A generator's voltage regulator runs its control circuit from a 12 V DC rail, which is charged only on the positive half waves. We need the capacitor that carries the rail through the gaps.

- Load: up to 4 mA for gaps of 11 ms. The rail may sag by 1.5 V at most.
- Board: 1.6 mm thick, with two 0.9 mm holes at 3.5 mm pitch.
- Room: a circle of 11.8 mm diameter, centred between the holes. A heat sink at up to 95 °C stands at its edge.
- Resin is poured round the part to 5.5 mm above the board's top. It must seal the leads, and any pressure relief must stay clear of it.
- An insulating sleeve, 0.2 mm thick, is shrunk over the side and the rim of the top. It leaves a 5.2 mm opening in the middle.
- Surroundings: damp air at 60 °C, with shaking at 5 g.
- Quantity: 20,000 a year.

The allowed sag sets the capacitance: 4 mA x 11 ms / 1.5 V = 29 µF. I choose 47 µF, because an electrolytic can be 20% under its marking, and 38 µF is still enough. A 33 µF part could fall to 26 µF. A film capacitor of this value would not fit the circle, so this is a bought aluminium electrolytic, rated 63 V and 105 °C. That temperature rating also covers the 95 °C sink beside it.

The can is 7.6 mm in diameter and 11.8 mm high, or 8 mm across with its sleeve. It stands 1 mm off the board, so resin can run underneath and seal the leads. The resin then surrounds the lowest 4.5 mm of the sleeved can and holds it against shaking.

Gas from a failing capacitor needs a way out, and the resin closes the bottom. The vent is therefore on top, 7.3 mm above the resin. Its three scored grooves are 0.2 mm deep and reach 2.4 mm from the centre, inside the sleeve's opening.

The 0.6 mm leads come 1.6 mm through the board for soldering.

The model, in build123d:

```python
"""Supply capacitor."""

from build123d import *

UP = (Align.CENTER, Align.CENTER, Align.MIN)
DOWN = (Align.CENTER, Align.CENTER, Align.MAX)
LEAD_L = 3.2
ELECTROLYTIC = dict(d=7.6, high=11.8, z=1, pitch=3.5, lead=0.6)
CAN_R = 0.5


def make_electrolytic(d, high, z, pitch, lead):
    with BuildPart() as can:
        with Locations((0, 0, z)):
            Cylinder(d / 2, high, align=UP)
        fillet(can.edges().sort_by(Axis.Z)[-1], CAN_R)
        # Scored vent
        with BuildSketch(Plane.XY.offset(z + high)):
            with PolarLocations(1.2, 3, start_angle=45):
                Rectangle(2.4, 0.3)
        extrude(amount=-0.2, mode=Mode.SUBTRACT)
        with Locations((-pitch / 2, 0, z), (pitch / 2, 0, z)):
            Cylinder(lead / 2, z + LEAD_L, align=DOWN)
    return can.part


result = make_electrolytic(**ELECTROLYTIC)
```
